This ring joins a powered prosthetic hand to the wearer's forearm socket. Measure z from its elbow end.

- Forearm socket: bore 47 mm, covering z = 0 to 15, with four radial M2 screws at z = 7, a quarter turn apart.
- Wrist collar: bore 47 mm, covering z = 15 to 20.5, with four radial M2 screws at z = 18, turned 45° from the others.
- Circuit board: 42.4 mm across, lying against a face at z = 12 from the elbow side, with three M2 screws on a 18.9 mm radius. Its connector, 10 mm across, rises through the middle.
- A nut turns inside: 41 mm across from z = 18.7, and 42.6 mm from z = 19.9 upward.

The hand pulls with up to 300 N and bends the joint with 9.3 N·m. Expect sweat. We need 200 a year.

Everything here is round and shares one axis, so I turn the ring from 6061-T6 tube and anodise it against sweat. The outside is 46.96 mm, which slides into both 47 mm bores, with 0.4 mm chamfers to lead it in.

The 43 mm bore passes the board and leaves the turning nut 0.2 mm all round. That makes the wall 2 mm, about five turns of M2 thread. Bending loads two opposite screws most: 9.3 / 0.047 = 198 N each, or about 50 MPa sideways on the wall. The pull adds 75 N a screw.

A ledge from z = 12 to 15 carries the board. Its 33.4 mm opening leaves 2.2 mm of metal inside the screw axes and ample room for the connector. The three board holes are tapped right through its 3 mm. All the tapped holes are drilled in a jig after turning.

The model, in CadQuery:

```python
"""Socket ring. The 47 x 15 spigot that the forearm socket is screwed to, with a ledge for the wrist board"""

import math
import cadquery as cq


def polar(radius, angle):
    return radius * math.cos(math.radians(angle)), radius * math.sin(math.radians(angle))


SPIGOT_D = 47
RING_BORE, RING_TOP, LEDGE_Z, LEDGE_D = 43, 20.5, (12, 15), 33.4
SOCKET_SCREW_Z, COLLAR_SCREW_Z = 7, 18
WRIST_BOARD_SCREWS = [polar(18.9, a) for a in (90, 210, 330)]
SCREW_D = 2


def radial(body, d, z, first):
    """Four holes toward the wrist's axis."""
    for angle in (first, first + 90):
        drill = cq.Workplane("YZ", origin=(0, 0, z)).circle(d / 2).extrude(SPIGOT_D / 2, both=True)
        body = body.cut(drill.rotate((0, 0, 0), (0, 0, 1), angle))
    return body


ring = (
    cq.Workplane("XY")
    .circle((SPIGOT_D - 0.04) / 2)
    .extrude(RING_TOP)
    .edges("%CIRCLE")
    .chamfer(0.4)
    # the bore, from both ends up to the ledge
    .faces("<Z")
    .workplane()
    .circle(RING_BORE / 2)
    .cutBlind(-LEDGE_Z[0])
    .faces(">Z")
    .workplane()
    .circle(RING_BORE / 2)
    .cutBlind(LEDGE_Z[1] - RING_TOP)
    .faces(">Z")
    .workplane()
    .hole(LEDGE_D)
    .faces(">Z")
    .workplane()
    .pushPoints(WRIST_BOARD_SCREWS)
    .hole(SCREW_D)
)
ring = radial(ring, SCREW_D, SOCKET_SCREW_Z, 0)
ring = radial(ring, SCREW_D, COLLAR_SCREW_Z, 45)

result = ring
```
